A spraying robot's slender mast needs a support at its lower end, which also carries the valve block. 100 a year.

Datum: top of the steel foot plate, at the middle of the stand's front face; mm.

- Foot plate: 350 wide, reaching 55 forward and 70 back; bolts 155 either side, 36 forward and 20 back.
- Mast: 50 square, behind the stand, on two lugs 120 × 50 × 5. M10 bolts 45 either side, at heights 160 and 700. Its top is at 2,890.
- Valve block: in front, two M8 bolts 35 either side, at height 958.
- Three hoses of 20: pass from front to back at heights around 490, up to 97 from the middle, two of them running steeply down.
- Sounder: M22 thread, facing left, 36 behind the front face, at height 847.
- Load: a branch pulls the mast's top with 100 N.
- Wet, with pesticide drips.

The lugs and the valve block want one flat wall with a face on each side. I fold 4 mm S235 into a channel 260 mm wide and 1,005 mm high, welded to the foot and coated. Its 58 mm flanges point back, flank the mast and stiffen the wall. The left one takes the sounder.

Two of the hoses slope steeply, so they need a tall opening: 206 mm wide, from 250 to 650 mm up. A smaller window sits under the valve block.

The pull on the mast reaches the stand as 100 × 2,730 / 540 = 505 N at the upper lug. At the large window's lower edge this makes 505 × 0.45 = 227 N m. The two flanges with their strips of wall have about 6,200 mm³ there, which gives 37 MPa. At the foot, 289 N m on the full channel gives 38 MPa.

The part in build123d (millimetres):

```python
"""Stand."""

from build123d import *

DECK_Z = 320
FOOT_T = 10
STAND_X, STAND_Y, STAND_T, STAND_LEG, STAND_TOP = 130, 900, 4, 58, 1335
STAND_WINDOWS = ((55, (1080, 1225)), (103, (580, 980)))
LUG_Z = (490, 1030)
LUG_PITCH = 90
MANIFOLD_BOLTS = [(x, 1288) for x in (-35, 35)]
SOUNDER_Z = 1177
FLANK_Y = 936
CLEAR = {3: 3.4, 4: 4.5, 5: 5.5, 6: 6.6, 8: 9, 10: 11, 14: 15}
CUT = Mode.SUBTRACT
SIDES = (-1, 1)
Z = Vector(0, 0, 1)


def outline(*corners, plane=Plane.XY):
    """A face through corners (u, v) or (u, v, fillet radius)."""
    with BuildSketch(plane) as face:
        with BuildLine():
            Polyline(*[c[:2] for c in corners], close=True)
        make_face()
        for u, v, radius in (c for c in corners if len(c) == 3):
            fillet(face.vertices().sort_by_distance((u, v, 0))[0], radius)
    return face.sketch


def folded(points, thick, radius, plane=Plane.XY):
    """The section of a bent sheet that lies to the left of the points; radius is the inside one."""
    points = [Vector(p) for p in points]
    ways = [(b - a).normalized() for a, b in zip(points, points[1:])]
    near, far = [], []
    for p, a, b in zip(points, ways[:1] + ways, ways + ways[-1:]):
        q, turn = p + Z.cross(a + b) * (thick / (1 + a.dot(b))), a.cross(b).Z
        radii = [()] * 2 if abs(turn) < 1e-9 else [(radius + thick,), (radius,)][::1 if turn > 0 else -1]
        near.append((p.X, p.Y, *radii[0]))
        far.append((q.X, q.Y, *radii[1]))
    return outline(*near, *far[::-1], plane=plane)


def rounded(half, ys, radius, z=0):
    with BuildSketch(Plane.XY.offset(z)) as face:
        with Locations((0, sum(ys) / 2)):
            RectangleRounded(2 * half, ys[1] - ys[0], radius)
    return face.sketch


def pierce(d, places, plane=Plane.XY, reach=30):
    """Round holes through what lies within reach of the plane."""
    with BuildSketch(plane) as holes:
        with Locations(*places):
            Circle(d / 2)
    extrude(holes.sketch, reach, both=True, mode=CUT)


base = DECK_Z + FOOT_T
with BuildPart() as stand:
    extrude(folded([(-STAND_X, STAND_LEG), (-STAND_X, 0), (STAND_X, 0), (STAND_X, STAND_LEG)], STAND_T, STAND_T), STAND_TOP - base, Z)
    for half, zs in STAND_WINDOWS:
        extrude(Plane.XZ * rounded(half, [z - base for z in zs], 15), 2 * STAND_T, both=True, mode=CUT)
    pierce(CLEAR[10], [(side * LUG_PITCH / 2, z - base) for z in LUG_Z for side in SIDES], Plane.XZ, STAND_T)
    pierce(CLEAR[8], [(x, z - base) for x, z in MANIFOLD_BOLTS], Plane.XZ, STAND_T)
    pierce(22.3, [(FLANK_Y - STAND_Y, SOUNDER_Z - base)], Plane.YZ.offset(-STAND_X), STAND_T)

result = stand.part
```
